In a quadcopter's folding hinge, a compression spring sits round a sliding steel axle of 8.97 mm, between a ball bearing and an E-clip on the axle. We need the piece that passes the spring's force to the bearing.

The force must go to the inner ring, 9 x 12 mm. The outer ring's face begins at 17.4 mm diameter, and the shields between stand 0.3 mm back. The spring is 14 mm outside, of 1.2 mm wire, and must stay centred. The clip, 16 mm across, rests 11.2 mm from the bearing's face. When the user pulls the arm out, it comes 2.8 mm closer and must stop there, firmly, so the spring is never crushed. Spring force is 28 N at rest and 39 N pulled out; allow 100 N for a hard tug. A craft has two such hinges, so 100 a year.

One small flanged sleeve can seat the spring, guide it and stop the pull.

The flange is 15 mm across and 1.2 mm thick. It covers the spring's end coil, rests on the inner ring and stays inside the outer ring's face, so it does not rub.

The sleeve is 11.3 mm outside, 0.3 mm less than the spring's bore, and 9.27 mm inside, 0.3 mm more than the axle. It ends 8.4 mm from the bearing, exactly where the clip arrives after 2.8 mm of travel. A hard tug then goes through the sleeve, not the coils: 100 N on its 33 mm² is 3 MPa, and 6 MPa on the 17 mm² of its chamfered end that the open clip covers, which PETG carries.

I print it solid, standing on its flange, so the load presses the layers together. The sleeve's end is chamfered outside to lead the spring on.

CAD program (build123d, mm):

```python
"""Spring seat. It lies on the bearing's inner ring and guides the spring; the clip meets its sleeve when the arm is pulled out"""

from build123d import *

LOCK_DEPTH = 2.2
HUB_LIFT = LOCK_DEPTH + 0.6
SPINDLE_D = 8.97
SPRING_D = 14
SPRING_WIRE = 1.2
SPRING_L = 10
SPRING_SEAT_T = 1.2

bore, sleeve, flange = SPINDLE_D / 2 + 0.15, SPRING_D / 2 - SPRING_WIRE - 0.15, SPRING_D / 2 + 0.5
top = SPRING_SEAT_T + SPRING_L - HUB_LIFT
with BuildPart() as seat:
    with BuildSketch(Plane.XZ):
        Polygon((bore + 0.3, 0), (flange, 0), (flange, SPRING_SEAT_T), (sleeve, SPRING_SEAT_T), (sleeve, top - 0.3), (sleeve - 0.3, top), (bore, top), (bore, 0.3), align=None)
    revolve(axis=Axis.Z)

result = seat.part
```
